A wire rope in a haptic glove is drawn forward by the closing finger. This block on the rope's end must stop it against a screw's head. Datum: the rope's line and the block's front face.

1. Rope 1.2 mm, with a swaged ferrule 2.5 mm across and 6 mm long; pull up to 250 N.
2. The stop is a 5 x 5 mm face, square to the rope.
3. The block slides 16.5 mm in a trough 5.4 mm wide, its floor 3.35 mm below the line. One trough wall rises to 1.9 mm above it.
4. Beyond that wall, 5.9 mm aside and 3.9 mm above the line, is a 2 mm rod with a 4 mm return spring, solid at 6 mm. At full travel the spring's fixed seat is 1.2 mm ahead of the block's front face.
5. On the other side a sensor's lever, 1.46 mm wide, reaches to 1.5 mm from the line, 4 mm behind the front face.
6. Length available: 8.3 mm; behind that, an open slot 3 mm wide leaves room for the ferrule to stand out. 750 a year.

The rope's whole pull passes through this block. The ferrule bears on a ring between 2.5 and 1.4 mm in diameter: 250 N / 3.4 mm² = 74 MPa. That is too much for a plastic and little for 7075-T6, which is light and mills quickly.

The body is 8 mm long and 5 mm wide, so it meets the stop over the full face and has 0.2 mm of play a side in the trough. The rope's hole is 1.4 mm; from the rear, a 2.6 mm counterbore, 2.5 mm deep, centres the ferrule.

An ear reaches over the trough's wall to the rod, with a 2.1 mm bore. It is 1.5 mm thick and sits at the very rear. That leaves the spring 7.7 mm at full travel, above its solid length; an ear at the front would crush it.

On the other side, a slot 1.5 mm wide and 1.2 mm deep takes the sensor's lever.

CAD program (FreeCAD, mm):

```python
"""Slider."""

import FreeCAD as App
import Part
from FreeCAD import Vector

TENDON_HOLE = 1.4
STOP_HEAD = (5, 3)
SLIDER, SLIDER_Z, EAR_T, EAR_Z = 8, (-3.1, 5.7), 1.5, 2.1
FERRULE_SEAT = (2.6, 2.5)
ROD = (5.9, 3.9)
ROD_BORE = 2.1
ROD_WALL = 1.9
LEVER_W = 1.5
LEVER_DEPTH = 1.2


def along(outline, xs):
    """An outline in y and z, between two values of x."""
    (y, z), diameter = outline
    return Part.makeCylinder(diameter / 2, max(xs) - min(xs), Vector(min(xs), y, z), Vector(1, 0, 0))


def block(xs, ys, zs):
    return Part.makeBox(xs[1] - xs[0], ys[1] - ys[0], zs[1] - zs[0], Vector(xs[0], ys[0], zs[0]))


def either(half):
    return -half, half


def make_slider():
    """The tendon's ferrule sits in its rear face; its ear rides on the rod and takes the return spring."""
    half = STOP_HEAD[0] / 2
    body = block((-SLIDER, 0), either(half), SLIDER_Z)
    ear = block((-SLIDER, EAR_T - SLIDER), (half, ROD[0] + ROD_WALL), (EAR_Z, SLIDER_Z[1]))
    part = body.fuse(ear).removeSplitter()
    part = part.cut(along(((0, 0), TENDON_HOLE), (-SLIDER, 0)))
    part = part.cut(along((ROD, ROD_BORE), (-SLIDER, 0)))
    part = part.cut(block([x - SLIDER / 2 for x in either(LEVER_W / 2)], (-half, LEVER_DEPTH - half), SLIDER_Z))
    part = part.cut(along(((0, 0), FERRULE_SEAT[0]), (-SLIDER, FERRULE_SEAT[1] - SLIDER)))
    return part.removeSplitter()


result = make_slider()
Part.show(result)
```
